- Covers a hatch in the flat top of a steel connector box and carries the battery board that hangs through it.
- Datum: the hatch's centre. The opening is 56 × 124 mm with 4 mm corners.
- Four M4 nuts are fixed in the box at ±24, ±70.
- The board is 48 × 116 mm, with M3 fixing holes at ±14, ±53. It must hang clear of the lid and come away with it when the cells are changed.
- The box's flat top reaches 42 mm from the centre on one short-axis side, 46 on the other, and 88 each way along the hatch.
- A moving stop passes 15 mm above the box.
- Load: board and two AA cells. Welding dust.
- Yearly need: 300.

The lid is a flat laser-cut plate of 2 mm DC01. Steel of that thickness takes self-clinching standoffs, so the board hangs from four pressed pillars and no board screw shows outside.

At 76 × 156 mm it laps the hatch by 10 mm along the sides and 16 mm at the ends. The ends need more because the screws stand there, 8 mm beyond the opening. It stays inside the box's flat top, clear of the bends. The four 4.5 mm screw holes leave 0.5 mm for the nuts' positions, and the four 4.2 mm holes are sized for the standoffs. Corners are rounded to 4 mm for the hand that lifts it. Two millimetres of plate and low screw heads stay well under the stop that passes above.

CAD program (FreeCAD, mm):

```python
"""Box lid."""

import FreeCAD as App
import Part
from FreeCAD import Vector


def corners_of(u, v):
    return [(u, v), (-u, v), (-u, -v), (u, -v)]


CLEAR = {3: 3.4, 4: 4.5, 5: 5.5, 6: 6.6, 8: 9, 10: 11, 12: 13.5}
STANDOFF_HOLE = 4.2

SHEET = 2
BOARD_SPOTS = corners_of(14, 53)
BOX_LID = (76, 156)
HATCH_NUTS = corners_of(24, 70)

lid = Part.makeBox(*BOX_LID, SHEET, Vector(-BOX_LID[0] / 2, -BOX_LID[1] / 2, 0))
corners = [e for e in lid.Edges if abs(e.CenterOfMass.z - SHEET / 2) < 1e-6]
lid = lid.makeFillet(4, corners)

holes = [Part.makeCylinder(CLEAR[4] / 2, SHEET + 2, Vector(x, y, -1)) for x, y in HATCH_NUTS]
holes += [Part.makeCylinder(STANDOFF_HOLE / 2, SHEET + 2, Vector(x, y, -1)) for x, y in BOARD_SPOTS]

result = lid.cut(holes)
Part.show(result)
```
